Design the partition on which a 145 kg breaker truck stands above an indoor switchgear panel's cable room. From the panel's middle, the frame's front and the ground, the side walls stand at ±397.7 and have M8 seats at ±391.7, 778 up and 100, 360 and 620 back; their front flanges end 4.9 back, their rear ones reach in to ±360 from 695.4 to 700 back, and separate strips, welded on top of the partition later, shut the 6 mm slots beside the walls; the rear wall's face is 700 back with M8 holes at 0 and ±250, 778 up; angle posts fill the front corners, their legs at ±330 to ±332.7 reaching 45 back, with a cross rail's top between them at 799. Two rails 3 thick, bolted at ±274, 90 and 600 back, carry the wheels at 805 and ±310; crews reach the cables under a 504 × 570 lid centred 355 back, bolted at ±238, 120 and 590 back, control cables need a Ø40 hole 362 left and 170 back, a Ø10 pull rod with a Ø14 collar rests 160 right and 26 back; 500 a year.

The wheels must run at 805 on 3 mm rails, which puts the top face at 802. Each wheel brings 145 × 9.81 / 4 = 356 N, about 80 inside the wall. I therefore use 3.04 mm galvanised DX51D: it is (3.04 / 2.28)³ = 2.4 times as stiff as 2.28 sheet. Laser and press brake suit 500 a year. Only the cable hole can't be lasered in the flat: its edge lies 3.6 from the start of the side bend, where 2 × 3.04 = 6.1 is the usual least, and bending would pull it out of shape. I therefore have it cut after bending, with a Ø40 hole saw from above, where no flange is in the way.

Flanges 45 deep turn down at both sides and at the rear. They stiffen the edges and hold pressed nuts for the wall bolts, 24 below the top. Pressed nuts in the top face take rails and lid, so both come off from above.

The opening is 440 × 520, which leaves the lid 32 of seat at the sides and 25 at the ends. Square laser-cut edges could cut the crews' arms that pass over them, so the opening's are chamfered by 0.25, above and below. In front, a tongue passes between the posts and lies on the cross rail, and two ears close the corners behind the posts. The pull rod's hole is 10.5, so its collar can't drop through.

CAD program (build123d, mm):

```python
"""Shelf."""

import math
from itertools import pairwise
from build123d import *

def grid(us, vs):
    return [(u, v) for u in us for v in vs]


def both(half, middle=0):
    return (middle - half, middle + half)


SHEET = 2.28
DOOR_SHEET = 2.66
PLATE = 3.04
CLINCH_HOLE = {4: 5.4, 5: 6.4, 8: 10.5, 10: 14}
EDGE_BREAK = 0.25  # on the cut edges that a hand meets
CENTRE = [(0, 0)]
LEFT, RIGHT = -1, 1
SIDES = (LEFT, RIGHT)
HALF = 400
LV_DEPTH = 410
FLANGE = 40
DEEP_FLANGE = 45
DIMPLE_H = 6
WALL_IN = HALF - SHEET
SPAN = WALL_IN - DIMPLE_H  # half width of all that is bolted between the walls
DOORWAY, POST_DEPTH = 330, 45
SHELF_Z = 802
LV_FLOOR_Z = 1612
CONTACT_WALL_Y = 700
BUS_FLOOR_Z = 1258
BUS_BACK_Y = 1330
LV_BACK_Y = LV_DEPTH - SHEET
BEAM_Y = 949
SENSOR_BEAM_Z = 831
CABLE_BEAM_Z = 95
ARRESTER_Y, ARRESTER_Z = 1250, 520
WALL_BOLTS = {  # (y, z) of the dimples that carry each cross member
    "Floor": grid((100, 620, 780, 1370), [26]),
    "Shelf": grid((100, 360, 620), [SHELF_Z - 24]),
    "LV floor": grid((90, 340), [LV_FLOOR_Z - 22]),
    "LV back": grid([LV_BACK_Y - 28], (1760, 1960, 2160)),
    "Busbar floor": grid((780, 1020, 1260), [BUS_FLOOR_Z + 22]),
    "Busbar partition": grid([BUS_BACK_Y - 22], (1340, 1550, 1750)),
    "Sensor beam": grid([BEAM_Y - 24], both(21, SENSOR_BEAM_Z)),
    "Cable beam": grid([BEAM_Y - 24], both(21, CABLE_BEAM_Z)),
    "Arrester beam": grid(both(21, ARRESTER_Y), [ARRESTER_Z - 24]),
}
TRUNK_X, TRUNK_Y = -364, 170  # the control cables' way down the left wall
SHELF_REAR_BOLTS = grid((-250, 0, 250), [SHELF_Z - 24])
SHELF_LID_BOLTS = grid(both(238), (120, 590))
GROMMET_HOLE = 40
SHELF_HOLE = (TRUNK_X + 2, TRUNK_Y)
RAIL_Y = (5, 632)
RAIL_BOLT_X = 274
RAIL_BOLT_Y = (90, 600)
SHELF_LID_Y = 355
ROD_Y = 677
LEVER_LENGTH = 300
LEVER_SPRING = 110
RAMP_Z = 1000
PIVOT_Y = ROD_Y - LEVER_LENGTH
WALL_BOLTS["Pivot bracket"] = grid([PIVOT_Y], both(62, RAMP_Z))
RETURN_ANCHOR = (PIVOT_Y + LEVER_SPRING, 1150)
WALL_BOLTS["Spring post"] = [RETURN_ANCHOR]
DOOR_BOLT_AT = (160, 26)
RELEASE_ROD_D = 10
PLANES = {"x": Plane.YZ, "y": Plane.XZ, "z": Plane.XY}
WAYS = {"x": Vector(1, 0, 0), "y": Vector(0, 1, 0), "z": Vector(0, 0, 1)}
CUT = Mode.SUBTRACT


def circles(d, spots=CENTRE):
    with BuildSketch(mode=Mode.PRIVATE) as sketch:
        with Locations(*spots):
            Circle(d / 2)
    return sketch.sketch


def rectangles(width, height, spots=CENTRE, radius=0, angle=0):
    with BuildSketch(mode=Mode.PRIVATE) as sketch:
        with Locations(*spots):
            if radius:
                RectangleRounded(width, height, radius, rotation=angle)
            else:
                Rectangle(width, height, rotation=angle)
    return sketch.sketch


def joined(turns):
    """A face through corners (one point) and arcs (three points), with straight lines between them."""
    with BuildSketch(mode=Mode.PRIVATE) as sketch:
        with BuildLine():
            for this, following in pairwise([*turns, turns[0]]):
                if len(this) == 3:
                    ThreePointArc(*this)
                if (Vector(this[-1]) - Vector(following[0])).length > 1e-6:
                    Line(this[-1], following[0])
        make_face()
    return sketch.sketch


def outline(corners):
    """A polygon of corners (u, v) or (u, v, radius)."""
    turns = []
    for k, corner in enumerate(corners):
        here = Vector(corner[:2])
        if len(corner) == 2:
            turns.append([here])
            continue
        back, ahead = ((Vector(corners[i % len(corners)][:2]) - here).normalized() for i in (k - 1, k + 1))
        half = math.acos(back.dot(ahead)) / 2
        reach, crown = corner[2] / math.tan(half), corner[2] / math.sin(half) - corner[2]
        turns.append([here + back * reach, here + (back + ahead).normalized() * crown, here + ahead * reach])
    return joined(turns)


def prism(axis, start, end, sketch, mode=Mode.ADD):
    placed = Pos(WAYS[axis] * min(start, end)) * (PLANES[axis] * sketch)
    extrude(placed, amount=abs(end - start), dir=WAYS[axis], mode=mode)


def block(xs, ys, zs, mode=Mode.ADD):
    with Locations((sum(xs) / 2, sum(ys) / 2, sum(zs) / 2)):
        Box(*(abs(b - a) for a, b in (xs, ys, zs)), mode=mode)


def holes(axis, start, end, d, spots=CENTRE):
    prism(axis, start, end, circles(d, spots), CUT)


def pierce(axis, level, d, spots=CENTRE):
    """Holes through the sheet that has a face at this level."""
    holes(axis, level - PLATE - 1, level + PLATE + 1, d, spots)


def window(axis, level, sketch):
    prism(axis, level - PLATE - 1, level + PLATE + 1, sketch, CUT)


def fold(axis, start, end, path, t, radii=1):
    """A strip bent along a path, which follows the face that is outside in the first bend; the inside radius is so many thicknesses."""
    points = [Vector(p) for p in path]
    runs = [(b - a).normalized() for a, b in pairwise(points)]
    hand = math.copysign(1, runs[0].cross(runs[1]).Z)
    normals = [Vector(-run.Y, run.X) * hand for run in runs]
    near, far = [path[0]], [tuple(points[0] + normals[0] * t)[:2]]
    for here, (a, b) in zip(points[1:], pairwise(normals)):
        outside = a.cross(b).Z * hand > 0
        there = here + (a + b) * (t / (1 + a.dot(b)))
        near.append((here.X, here.Y, (radii + outside) * t))
        far.append((there.X, there.Y, (radii + 1 - outside) * t))
    prism(axis, start, end, outline([*near, path[-1], tuple(points[-1] + normals[-1] * t)[:2], *far[::-1]]))


def flange(face, edge, span, leg, t):
    """A square flange. face: (axis, level) of the sheet's outside; edge: (axis, level, side) of the flange's outside;
    leg: its signed outside length."""
    (face_axis, level), (edge_axis, rim, side) = face, edge
    path = [(rim - side * (2 * t + 1), level), (rim, level), (rim, level + leg)]
    (along,) = set("xyz") - {face_axis, edge_axis}
    fold(along, *span, path if edge_axis < face_axis else [p[::-1] for p in path], t)


def pan(axis, level, way, us, vs, legs, t):
    """A sheet with its outside at this level and flanges toward way; legs at low u, high u, low v, high v (0: none)."""
    u_axis, v_axis = sorted(set("xyz") - {axis})
    edges = [(u_axis, us[0], -1), (u_axis, us[1], 1), (v_axis, vs[0], -1), (v_axis, vs[1], 1)]
    u0, u1, v0, v1 = (rim - side * 2 * t * bool(leg) for (_, rim, side), leg in zip(edges, legs))
    prism(axis, level, level + way * t, outline([(u0, v0), (u1, v0), (u1, v1), (u0, v1)]))
    for edge, leg in zip(edges, legs):
        if leg:
            flange((axis, level), edge, (v0, v1) if edge[0] == u_axis else (u0, u1), way * leg, t)


def wall_nut_holes(member):
    for x in both(SPAN):
        pierce("x", x, CLINCH_HOLE[8], WALL_BOLTS[member])


def corner_ears(top, t):
    """They close the corners behind the posts."""
    inner, outer, root, front, rear = DOORWAY + DOOR_SHEET + 1, WALL_IN - 1, SPAN - 3 * t, DOOR_SHEET + SHEET + 1, POST_DEPTH + 1
    ear = [(inner, rear), (inner, front), (outer, front, 3), (outer, rear - 3), (root, rear - 3), (root, rear)]
    for side in SIDES:
        prism("z", top - t, top, outline([(side * x, *rest) for x, *rest in ear]))


zs, rear = (SHELF_Z - PLATE, SHELF_Z), CONTACT_WALL_Y - 2 * PLATE
with BuildPart() as part:
    pan("z", SHELF_Z, -1, both(SPAN), (POST_DEPTH + 1, rear), (DEEP_FLANGE, DEEP_FLANGE, 0, 0), PLATE)
    block(both(DOORWAY - 1), (RAIL_Y[0], POST_DEPTH + 1), zs)
    corner_ears(SHELF_Z, PLATE)
    flange(("z", SHELF_Z), ("y", CONTACT_WALL_Y, 1), both(HALF - FLANGE - 2), -DEEP_FLANGE, PLATE)
    wall_nut_holes("Shelf")
    window("z", SHELF_Z, rectangles(440, 520, [(0, SHELF_LID_Y)], 10))
    rims = [rim for face in part.faces().filter_by(Axis.Z) for rim in face.inner_wires()]  # so far only the opening's, above and below
    chamfer([edge for rim in rims for edge in rim.edges()], EDGE_BREAK)
    pierce("z", SHELF_Z, CLINCH_HOLE[8], SHELF_LID_BOLTS + grid(both(RAIL_BOLT_X), RAIL_BOLT_Y))
    pierce("z", SHELF_Z, GROMMET_HOLE, [SHELF_HOLE])  # sawn after bending, as it lies too near the side bend
    pierce("z", SHELF_Z, RELEASE_ROD_D + 0.5, [DOOR_BOLT_AT])
    pierce("y", CONTACT_WALL_Y, CLINCH_HOLE[8], SHELF_REAR_BOLTS)

result = part.part
```
